A green lamp at the tail tells the pilot of a spraying drone which way it points. This part covers the lamp and lets its light out upward, backward and sideways.
- It stands on a flat step 123 mm wide and 27 mm deep, in 3 mm plastic. Datum: the middle of the step, z up.
- The lamp's board is 104 × 16 × 1.6 mm. It lies on two posts, its underside at z = 2.5, with holes at x = ±47. Its lead leaves through a 12 mm hole in the middle of the step, open below.
- Two 2.9 × 13 mm tapping screws come up from under the step through posts and board. They must hold board and cover together.
- Knocks from the battery as it is lifted out just ahead; sun, rain and hosing.
- One a drone, 4,000 a year.

Light and knocks from a battery point to polycarbonate, tinted green and injection-moulded. Sun yellows the plain grade and makes it brittle, so it must be a UV-stabilised one. Acrylic is as clear and stands the sun better, but cracks sooner when struck.

The lens is a hollow block, 120 × 24 × 13 mm, so it stays within the step. Its walls are 2 mm thick. The sides lean by 4 degrees, which frees it from the mould, and the top edge has a 4 mm radius so that a passing battery slides off.

Two bosses hang from the roof at x = ±47 and end at z = 4.1, exactly on top of the board. The screws from below pull them down, so two screws clamp board and lens at once and no head shows outside. The 2.4 mm pilot holes give the screws about 6 mm of bite.

The lens doesn't keep hosing off the lamp: nothing seals its rim on the step, and a seal there would still leave the lead's hole open below. So the board has to stand the wet, and its designer is asked for a clear waterproof coating all over it, about 0.1 mm thick. Two places stay bare: the connector's contacts, which the coating would insulate, and the board round its two screw holes, where it would hold the lens off the step. Once the lead is plugged in, and before the lens goes on, the connector is covered with neutral-cure silicone sealant, as a thin coating doesn't bridge its gaps. The sealant must leave the 12 mm hole partly open, since the water drains there.

The part in CadQuery (millimetres):

```python
"""Tail lens."""

import math
import cadquery as cq


def tan(angle):
    return math.tan(math.radians(angle))


SIDES = (1, -1)
BOARD = 1.6
LAMP = (120, 24, 13)
LAMP_SCREW = 47
LAMP_POST = 2.5


def outline(length, width, r):
    """A sketch of the rectangle, its corners rounded."""
    return cq.Sketch().rect(length, width).vertices().fillet(r)


def slab(length, width, height, draft, r):
    """The rectangle raised to the height, narrowing by the draft."""
    by = 2 * height * tan(draft)
    foot = outline(length, width, r)
    top = outline(length - by, width - by, r).moved(cq.Location(cq.Vector(0, 0, height)))
    return cq.Workplane("XY").placeSketch(foot, top).loft(ruled=True)


def peg(d, length, draft):
    """A round boss or hole that starts at diameter d and narrows by the draft, or widens if that is negative."""
    return cq.Solid.makeCone(d / 2, d / 2 - length * tan(draft), length)


body = slab(LAMP[0], LAMP[1], LAMP[2], 4, 7).faces(">Z").edges().fillet(4)
room = slab(LAMP[0] - 4, LAMP[1] - 4, LAMP[2] - 2, 4, 5).faces(">Z").edges().fillet(2)

screws = cq.Workplane("XY", origin=(0, 0, LAMP_POST + BOARD)).pushPoints(
    [(s * LAMP_SCREW, 0) for s in SIDES]
)
posts = screws.eachpoint(peg(6.4, 7.5, draft=-1))
holes = screws.eachpoint(peg(2.4, 7, draft=0.6))

result = body.cut(room).union(posts).cut(holes)
```
